An ABS air distributor on the back of a glove is an open trough that needs a permanent, airtight top. The trough is 58 x 9 mm outside with 1.5 mm corners; its channel is 55 x 6 mm, which leaves a flat rim 1.5 mm wide. The rim lies 2.5 mm above the axis of the air ports, and the box that encloses the distributor presses down at 4 mm above that axis. Pressure inside reaches 130 kPa, and vacuum 65 kPa. 20,000 a year are joined, each in a few seconds.

A permanent joint between two ABS parts in seconds points to ultrasonic welding, so the lid is moulded in ABS and shaped for the horn.

The plate is 57.9 x 8.9 mm and 1.5 mm thick, which fills the height up to the box. Below it a step of 54.9 x 5.9 mm drops 0.7 mm into the channel with 0.05 mm of play a side and centres the lid. Round the step runs a ridge 0.6 mm wide and 0.4 mm high, on the middle of the rim. It comes almost to a point, so the energy melts it first and it flows into a continuous seal.

At 130 kPa the air lifts with 0.13 x 56.5 x 7.5 = 55 N inside 128 mm of weld, or 0.43 N/mm. Across the 6 mm channel the plate sees under 2 MPa. It has no undercuts, so a plain two-plate mould makes it.

CAD program (CadQuery, mm):

```python
"""Distributor lid."""

import cadquery as cq

GALLERY = (9, 58, 8, 1.5)  # length, width, height, wall
GALLERY_LID = 1.5
DIRECTOR = (0.6, 0.4, 35)  # the energy director round the lid, a ridge that melts into the rim under the ultrasonic horn: width, height, lean of its flanks


def rounded(length, width, radius):
    return cq.Sketch().rect(length, width).vertices().fillet(radius)


def make_distributor_lid():
    length, width, height, wall = GALLERY
    seam = cq.Workplane("XY", origin=(0, 0, height / 2 - GALLERY_LID))
    lid = seam.placeSketch(rounded(length - 0.1, width - 0.1, 1.5)).extrude(GALLERY_LID)
    # the step that locates it for welding
    step = seam.placeSketch(rounded(length - 2 * wall - 0.1, width - 2 * wall - 0.1, 0.6)).extrude(-0.7)
    outer, inner = (
        seam.placeSketch(
            rounded(length - wall + side * DIRECTOR[0], width - wall + side * DIRECTOR[0], 1 + side * DIRECTOR[0] / 2)
        ).extrude(-DIRECTOR[1], taper=side * DIRECTOR[2])
        for side in (1, -1)
    )
    return lid.union(step).union(outer.cut(inner))


result = make_distributor_lid()
```
